A slat conveyor turns on two wide shafts. Each is built up from a middle piece, which is this job, and two turned ends that carry sprockets and bearings.

Measured from the shaft's middle:
- The turned ends begin 1070 mm to each side. Each has a plug of 69.7 mm diameter, 50 mm long, and behind it a collar of 86 mm. They are welded on.
- One end is driven. Up to 900 N m may have to cross to the other end if one chain takes the whole load.
- Both sprockets, of 122.7 mm pitch radius, should keep in step within 1 mm.
- Chain pull bends the piece with up to 1200 N m.
- The slats pass 140 mm from the axis.

The shafts turn slowly, among slag dust. 80 are needed a year.

What counts here is stiffness in twist over 2140 mm, and a tube gives that for less weight than a bar. The piece is sawn from S235 tube, 88.9 mm outside with a 9.53 mm wall.

The nominal bore of 69.84 mm takes the plugs with 0.14 mm of play, so the ends centre themselves before welding. Tube as delivered can be several tenths off, so each plug must be turned to 0.14 mm under the smallest bore measured at its end of the tube. The outside stands 1.5 mm proud of the 86 mm collar all round. With square ends, that step would hold a fillet with a throat of only 1 mm: 1200 N m would put about 200 MPa in it, reversed at every turn, and it would crack. So both ends have a bevel of 8 mm at 45° round the outside, filled with weld up onto the collar, which brings the stress down to about 40 MPa. The 1.5 mm of wall left inside the bevel butts against the collar.

With 900 N m the tube twists 900,000 x 2140/(79,300 x 3.8·10⁶) = 0.0064 rad. That is 0.8 mm at the sprocket's pitch radius, inside the 1 mm allowed. The shear stress is 11 MPa and the bending stress about 28 MPa.

A 4.5 mm hole at mid-length lets hot air out while the second end is welded. Without it the closed tube would blow through the weld. Apart from the bevels, no surface is turned, because nothing runs on it.

CAD program (FreeCAD, mm):

```python
"""Shaft tube."""

import FreeCAD as App
import Part
from FreeCAD import Vector

PLATE = 9.53
WEST = Vector(-1, 0, 0)
UP = Vector(0, 0, 1)
TUBE_D = 88.9
TUBE_X = 1070
BEVEL = 8  # at 45 degrees, filled with weld up onto the collar

tube = Part.makeCylinder(TUBE_D / 2, 2 * TUBE_X, Vector(0, 0, -TUBE_X), UP)
tube = tube.makeChamfer(BEVEL, [e for e in tube.Edges if isinstance(e.Curve, Part.Circle)])
tube = tube.cut(Part.makeCylinder(TUBE_D / 2 - PLATE, 2 * TUBE_X, Vector(0, 0, -TUBE_X), UP))
tube = tube.cut(Part.makeCylinder(4.5 / 2, PLATE + 1, Vector(TUBE_D / 2, 0, 0), WEST))  # weld vent

result = tube
Part.show(result)
```
